- Purpose: holds six tines in the open front of a hollow sheet beam on a robot's vacuum fork.
- Datum: middle of the beam's front opening; y across the beam, z away from the boards.
- Opening: 1,743.8 x 137.9 mm, with 4 mm radii along its top corners. The bar slides in along the floor and is then held by M6 screws through top and floor, 48 mm to each side of every tine.
- Tines: at y = ±157.5, ±472.5 and ±787.5, axes at z = 28. Each has three M8 threads on a 60 mm circle, one at the top.
- A 6 mm vacuum hose passes to each tine at z = -48, and a sensor lead at y = 820, z = -24. Both go through rubber bushes for 20 mm holes.
- Behind: an ejector block on two M6 screws at y = ±80, z = -30.
- In front: a sensor plate on two M6 screws at y = 850, z = -15 and -50.
- Load: about 45 N m at rest per tine.
- 300 a year.

Six cantilevers need one stiff, flat root, and the edges must be thick enough to tap. A 15.88 mm plate of 6061-T6 does both: an M6 thread in the middle of the edge keeps about 5 mm of metal on each side.

The bar is 1,736 mm long and 137.3 high. That leaves 0.6 mm under the beam's top, so it slides in on the floor. The long edges are milled straight, since they seat in the beam, and 1 mm chamfers on one face lead it in.

Each tine gets three 9 mm holes. Top and lower screws are 45 mm apart in height, so 45 N m pulls the top one with only 1 kN.

Seven 20 mm holes take the bushes. The ejector's threads are blind, 10 mm deep from behind, and the sensor plate's go right through. The edges have twelve M6 threads each, 15 mm deep.

The model, in CadQuery:

```python
"""Tine bar. x and y here are the brief's y and z. z runs forward from the bar's rear face; its front face, z = 15.88, is flush with the beam's opening."""

import math
import cadquery as cq


def polar(radius, angle):
    return radius * math.cos(math.radians(angle)), radius * math.sin(math.radians(angle))


def circle_of(radius, count, start=0.0):
    return [polar(radius, start + 360 * k / count) for k in range(count)]


PITCH = {6: 1}
DRILL_POINT = 140
TAP_RUN_OUT = 3
BEAM_TOP = 72
BEAM_UNDER = -72
BEAM_HALF = 875
SKIN_T = 3.04
SKIN_R = 4
BAR_T = 15.88
TINE_PITCH = 315
TINES = 6
TINE_UP = 28
TINE_AT = [TINE_PITCH * (k - (TINES - 1) / 2) for k in range(TINES)]
BAR_SCREWS = [(y + dy, 0) for y in TINE_AT for dy in (-48, 48)]
INSIDE_HALF, INSIDE_H = BEAM_HALF - SKIN_T - 0.04, (BEAM_TOP - BEAM_UNDER) / 2 - SKIN_T
PORT_R = 30
TINE_PORTS = circle_of(PORT_R, 3, 90)
VACUUM_LINE_Z = -55
BAR_PLAY, BAR_LEAD = 0.6, 1  # the bar's long edges are milled and chamfered; it slides in on the beam's floor
CUTOUTS = [(y, VACUUM_LINE_Z + 7) for y in TINE_AT] + [(820, -24)]
TINE_SCREWS = [(y + u, TINE_UP + v) for y in TINE_AT for u, v in TINE_PORTS]
EJECTOR_THREADS = [(-80, 30), (80, 30)]
SENSOR_THREADS = [(850, -15), (850, -50)]


def tapped(origin, normal, points, d, depth):
    """Blind tapped holes at points of a plane that looks out of the metal. Each ends in the drill's point."""
    r = d / 2 - PITCH[d] / 2
    end = depth + TAP_RUN_OUT * PITCH[d]
    point = r / math.tan(math.radians(DRILL_POINT / 2))
    tool = (
        cq.Workplane("XZ")
        .polyline([(0, 0), (d / 2, 0), (d / 2, -depth), (r, -depth), (r, -end), (0, -end - point)])
        .close()
        .revolve(360, (0, 0, 0), (0, 1, 0))
        .val()
    )
    return (
        cq.Workplane(cq.Plane(origin, (1, 0, 0), normal))
        .pushPoints(points)
        .eachpoint(lambda loc: tool.moved(loc), True)
    )


bar = (
    cq.Workplane("XY", origin=(0, -INSIDE_H, 0))
    .box(2 * (INSIDE_HALF - SKIN_R), 2 * INSIDE_H - BAR_PLAY, BAR_T, centered=(True, False, False))
    .edges("|X")
    .edges("<Z")
    .chamfer(BAR_LEAD)
)

bar = (
    bar.faces(">Z")
    .workplane(origin=(0, 0, BAR_T))
    .pushPoints(CUTOUTS)
    .hole(20)
    .pushPoints(TINE_SCREWS)
    .hole(9)
    .pushPoints(SENSOR_THREADS)
    .hole(6)
)

bar = (
    bar.cut(tapped((0, INSIDE_H - BAR_PLAY, BAR_T / 2), (0, 1, 0), BAR_SCREWS, 6, 15))
    .cut(tapped((0, -INSIDE_H, BAR_T / 2), (0, -1, 0), BAR_SCREWS, 6, 15))
    .cut(tapped((0, 0, 0), (0, 0, -1), EJECTOR_THREADS, 6, 10))
)

result = bar
```
